Design the frame of a small indoor tracked robot, 3,000 a year. The datum is the floor midway between the axles: x left, y rearward, z up. Two gearmotors, 25 mm across and 55.5 mm long, lie along x at z 30, the left at y −35.8, the right at y 35.8. Each has a 7 mm pilot, a 4 mm shaft and two M3 screws 17 mm apart along y. Opposite each motor sits a free wheel on an M4 axle, pulling 14 N at x ±64; it must take up one 8 mm track link. The tracks begin at x ±44.5. Above go M3 posts at x ±16, y −8.5 and 11, M3 battery screws at (−18, 25) and (18, 44), and a grommet for a 16 mm hole at (0, 1). A sensor board rests at z 12.5 on M3 screws at x ±19, y −46. Toy bricks need 4.8 mm holes, 8 mm apart. Motors must come out with the opposite wheel fitted.

Everything bolts to flat faces, so I fold one tray, open below, from 2 mm 5052 aluminium; a mould this size isn't worth it for 3,000. It is 72 mm wide, 112 mm long and 33 mm deep, which covers the motors and leaves 8.5 mm to each track. The inside bend radius is 2 mm, and at the corners each wall stops 0.7 mm short of the next one's inner face.

The axle slots let each free wheel slide 1 mm in and 4 mm out. That takes up 10 mm of track, more than a link. From each pilot hole a 4.4 mm slot runs to the wall's edge, so the shaft can leave sideways. It slants 30° toward the middle, because a motor dropped straight down would strike the sensor's tabs. Those tabs fold inward from the front wall, and the board lies on top of them. The battery screws get 4.2 mm holes for clinch nuts, so that no loose nut has to be held inside the tray.

CAD program (build123d, mm):

```python
"""Chassis. Folded tray, open below; z is the height above the floor."""

from build123d import *

CHASSIS_W, CHASSIS_L = 72, 112
CHASSIS_TOP, CHASSIS_BOTTOM = 48.5, 15.5
CHASSIS_T, CHASSIS_R = 2, 2  # sheet and inside bend radius
WALL_CORNER_R, WALL_SEAM = 5, 0.7  # each wall stops this short of the next one's inner face
GRID = 8
BRICK_HOLE = 4.8
GRID_COLUMNS, GRID_ROWS, TOP_GRID_Y = 6, 3, -36
GROMMET_HOLE = 16
GROMMET_Y = 1
TAB_X, TAB_W, TAB_DROP, TAB_END, TAB_HOLE_Y = 19, 9, 1, -42, -46  # tabs for the line sensor, which slides off them under the motor
TRACK_SETTING = (1, 4)  # each idler's axle slides so far in and out in its slot: one link's length of take-up
SHAFT_WAY, SHAFT_WAY_ANGLE = 4.4, 30  # a motor's shaft leaves its pilot hole by this slot, so that the idler opposite stays on
CLINCH_SHANK = (4.2, 0.9)
M3_CLEAR = 3.4
M4_CLEAR = 4.3
AXLE_Z = 30
WHEELBASE = 71.6
MOTOR_BOSS = (7, 2.5)
MOTOR_SCREWS = 17
HOLDER_Y = 34.5
CELL_PITCH = 19
HOLDER_SCREWS = ((-18, -CELL_PITCH / 2), (18, CELL_PITCH / 2))
POSTS = [(x, y) for x in (-16, 16) for y in (-8.5, 11)]
UP = (Align.CENTER, Align.CENTER, Align.MIN)


def block(x0, x1, y0, y1, z0, z1, mode=Mode.ADD):
    """A box between its limits, in the part that is being built."""
    with Locations(((x0 + x1) / 2, (y0 + y1) / 2, (z0 + z1) / 2)):
        Box(abs(x1 - x0), abs(y1 - y0), abs(z1 - z0), mode=mode)


def rod(d, z0, z1, at=((0, 0),), mode=Mode.ADD):
    """Upright cylinders between two heights, in the part that is being built."""
    with Locations(*[(x, y, min(z0, z1)) for x, y in at]):
        Cylinder(d / 2, abs(z1 - z0), align=UP, mode=mode)


def outline(points, plane=Plane.XY):
    """A closed outline; a third number rounds that corner."""
    with BuildSketch(plane) as sketch:
        with BuildLine():
            Polyline(*[p[:2] for p in points], close=True)
        make_face()
        for x, y, radius in [p for p in points if len(p) > 2]:
            fillet(sketch.vertices().sort_by_distance((x, y, 0))[0], radius)
    return sketch.sketch


def both_sides(half):
    """The corners of an outline that is symmetric about x = 0, from those of its +x half."""
    return [*half, *[(-p[0], *p[1:]) for p in reversed(half)]]


def bend_section(plane, centre, radius, thickness, quadrant):
    """The quarter ring of a square bend; quadrant: the signs of its way from the centre."""
    with BuildSketch(plane) as section:
        with Locations(centre):
            Circle(radius + thickness)
            Circle(radius, mode=Mode.SUBTRACT)
            Rectangle(2 * (radius + thickness), 2 * (radius + thickness), align=[Align.MIN if q > 0 else Align.MAX for q in quadrant], mode=Mode.INTERSECT)
    return section.sketch


CHASSIS_BEND = CHASSIS_R + CHASSIS_T
TAB_Z = CHASSIS_BOTTOM - TAB_DROP - CHASSIS_BEND
HOLDER_HOLES = [(x, HOLDER_Y + y) for x, y in HOLDER_SCREWS]


def chassis_top():
    with BuildSketch() as top:
        Rectangle(CHASSIS_W - 2 * CHASSIS_BEND, CHASSIS_L - 2 * CHASSIS_BEND)
        with Locations((0, TOP_GRID_Y)):
            with GridLocations(GRID, GRID, GRID_COLUMNS, GRID_ROWS):
                Circle(BRICK_HOLE / 2, mode=Mode.SUBTRACT)
        with Locations(*POSTS):
            Circle(M3_CLEAR / 2, mode=Mode.SUBTRACT)
        with Locations((0, GROMMET_Y)):
            Circle(GROMMET_HOLE / 2, mode=Mode.SUBTRACT)
    return top.sketch


def chassis_wall(span):
    """A wall as seen from outside, at its true height; it widens under the bend to close the corner."""
    root, half, top = span / 2 - CHASSIS_BEND, span / 2 - CHASSIS_T - WALL_SEAM, CHASSIS_TOP - CHASSIS_BEND
    return outline(both_sides([(root, top), (half, top - CHASSIS_T), (half, CHASSIS_BOTTOM, WALL_CORNER_R)]))


def chassis_side():
    with BuildSketch() as side:
        add(chassis_wall(CHASSIS_L))
        with Locations((-WHEELBASE / 2, AXLE_Z)):
            Circle(MOTOR_BOSS[0] / 2 + 0.15, mode=Mode.SUBTRACT)
            with GridLocations(MOTOR_SCREWS, 0, 2, 1):
                Circle(M3_CLEAR / 2, mode=Mode.SUBTRACT)
            Rectangle(SHAFT_WAY, AXLE_Z, rotation=SHAFT_WAY_ANGLE, align=(Align.CENTER, Align.MAX), mode=Mode.SUBTRACT)
        fillet([v for v in side.vertices() if v.Y < CHASSIS_BOTTOM + 0.01 and abs(v.X) < WHEELBASE / 2], 1)
        with Locations(((WHEELBASE + TRACK_SETTING[1] - TRACK_SETTING[0]) / 2, AXLE_Z)):
            SlotCenterToCenter(sum(TRACK_SETTING), M4_CLEAR, mode=Mode.SUBTRACT)
    return side.sketch


def chassis_end():
    with BuildSketch() as end:
        add(chassis_wall(CHASSIS_W))
        with Locations((0, AXLE_Z)):
            with GridLocations(GRID, GRID, GRID_COLUMNS, GRID_ROWS):
                Circle(BRICK_HOLE / 2, mode=Mode.SUBTRACT)
    return end.sketch


def chassis_tabs():
    root = CHASSIS_BEND - CHASSIS_L / 2
    with BuildSketch() as tabs:
        for x in (-TAB_X, TAB_X):
            add(outline([(x - TAB_W / 2, root), (x + TAB_W / 2, root), (x + TAB_W / 2, TAB_END, 2), (x - TAB_W / 2, TAB_END, 2)]))
            with Locations((x, TAB_HOLE_Y)):
                Circle(M3_CLEAR / 2, mode=Mode.SUBTRACT)
    return tabs.sketch


flat_x, flat_y, bend_z = CHASSIS_W / 2 - CHASSIS_BEND, CHASSIS_L / 2 - CHASSIS_BEND, CHASSIS_TOP - CHASSIS_BEND
with BuildPart() as chassis:
    extrude(Plane.XY.offset(CHASSIS_TOP) * chassis_top(), CHASSIS_T, dir=(0, 0, -1))
    for way in (1, -1):
        extrude(bend_section(Plane.XZ, (way * flat_x, bend_z), CHASSIS_R, CHASSIS_T, (way, 1)), flat_y, both=True)
        extrude(bend_section(Plane.YZ, (way * flat_y, bend_z), CHASSIS_R, CHASSIS_T, (way, 1)), flat_x, both=True)
        extrude(Plane((way * CHASSIS_W / 2, 0, 0), (0, way, 0), (way, 0, 0)) * chassis_side(), CHASSIS_T, dir=(-way, 0, 0))
        extrude(Plane((0, way * CHASSIS_L / 2, 0), (-way, 0, 0), (0, way, 0)) * chassis_end(), CHASSIS_T, dir=(0, -way, 0))
        block(way * TAB_X - TAB_W / 2, way * TAB_X + TAB_W / 2, -CHASSIS_L / 2, CHASSIS_T - CHASSIS_L / 2, CHASSIS_BOTTOM - TAB_DROP, CHASSIS_BOTTOM)
        extrude(bend_section(Plane.YZ.offset(way * TAB_X), (-flat_y, CHASSIS_BOTTOM - TAB_DROP), CHASSIS_R, CHASSIS_T, (-1, -1)), TAB_W / 2, both=True)
    extrude(Plane.XY.offset(TAB_Z) * chassis_tabs(), CHASSIS_T, dir=(0, 0, 1))
    rod(CLINCH_SHANK[0], CHASSIS_TOP - CHASSIS_T, CHASSIS_TOP, HOLDER_HOLES, Mode.SUBTRACT)  # drilled for the clinch nuts

result = chassis.part
```
